The earthed outer electrode of a gas discharge tube built into a 50 ohm line. It closes the gas space together with two ceramic discs. Measure from its middle.

- Alumina discs, 7.45 mm across and 0.8 mm thick, are brazed in with their inner faces at ±3.7 mm. Metal vapour from the arc must not coat them all the way across.
- The centre electrode has a 2.8 mm collar from -1 to +1 mm and is 1.5 mm thick beside it. The spark gap must be 0.8 to 1.1 mm and the shortest distance anywhere. Narrow parts of the line add capacitance, which has to be offset inside the tube.
- The housing has a 10.5 mm bore with a ledge at -1.5 mm, and an 8.8 mm bore beyond that. End faces stand at ±4.6 mm and must not load the seams.
- Surges reach 10 kA. The yearly need is 10,000.

Brazing to alumina settles the material: Kovar expands nearly as the ceramic does, so the seams stay tight on cooling. The sleeve is turned, nickel plated for the braze and printed with activator.

A 4.7 mm land, 2 mm long, faces the electrode's collar across 0.95 mm. On both sides the bore opens to 6.2 mm. With the 1.5 mm conductor that makes about 85 ohms, whose inductance offsets the 31 ohms at the gap.

Each disc sits in a 7.5 mm recess, 0.8 mm deep. In front of it a 7.0 mm step, only 0.15 mm long, hides a ring of ceramic from the arc's vapour, so that no metal film can bridge the disc.

Outside, a 10.52 mm collar, 3 mm long, is pressed 0.02 mm tight into the housing, stops on the ledge and carries the current out. Elsewhere the sleeve is 8.6 mm across. It is 9 mm long in all, so the brazed ends stand 0.1 mm clear.

The part in OpenSCAD (millimetres):

```openscad
// Tube sleeve.

$fn = 96;

EDGE = 0.3;
FINE_EDGE = 0.15;
TUBE_D = 8.6;
TUBE_L = 9;
EARTH_SEAT_D = 10.5;  // it is pressed in, stopped and earthed by a collar round its middle
EARTH_L = 3;
EARTH_D = EARTH_SEAT_D + 0.02;  // fine straight knurl, drawn plain
CHAMBER_D = 6.2;  // the two chambers cancel the spark gap's capacitance
LAND_D = 4.7;
GAP_L = 2.0;
DISC_SEAT_D = 7.5;
DISC_T = 0.8;
SHADOW_D = 7.0;  // this step keeps the arc's metal vapour off a ring of each disc
SHADOW_L = 0.15;
DISC_Z = TUBE_L / 2 - DISC_T;
SLEEVE_BORE = [
    [DISC_SEAT_D, TUBE_L / 2],
    [DISC_SEAT_D, DISC_Z],
    [SHADOW_D, DISC_Z],
    [SHADOW_D, DISC_Z - SHADOW_L],
    [CHAMBER_D, DISC_Z - SHADOW_L],
    [CHAMBER_D, GAP_L / 2],
    [LAND_D, GAP_L / 2]
];
SLEEVE_END = [
    [EARTH_D, EARTH_L / 2 - EDGE],
    [EARTH_D - 2 * FINE_EDGE, EARTH_L / 2],
    [TUBE_D, EARTH_L / 2],
    [TUBE_D, TUBE_L / 2]
];

// The solid of revolution of a closed [diameter, z] outline.
module turned(outline) {
    rotate_extrude()
        polygon([for (p = outline) [p[0] / 2, p[1]]]);
}

function other_end(outline) =
    [for (i = [len(outline) - 1 : -1 : 0]) [outline[i][0], -outline[i][1]]];

module sleeve() {
    half = concat(SLEEVE_END, SLEEVE_BORE);
    turned(concat(half, other_end(half)));
}

sleeve();
```
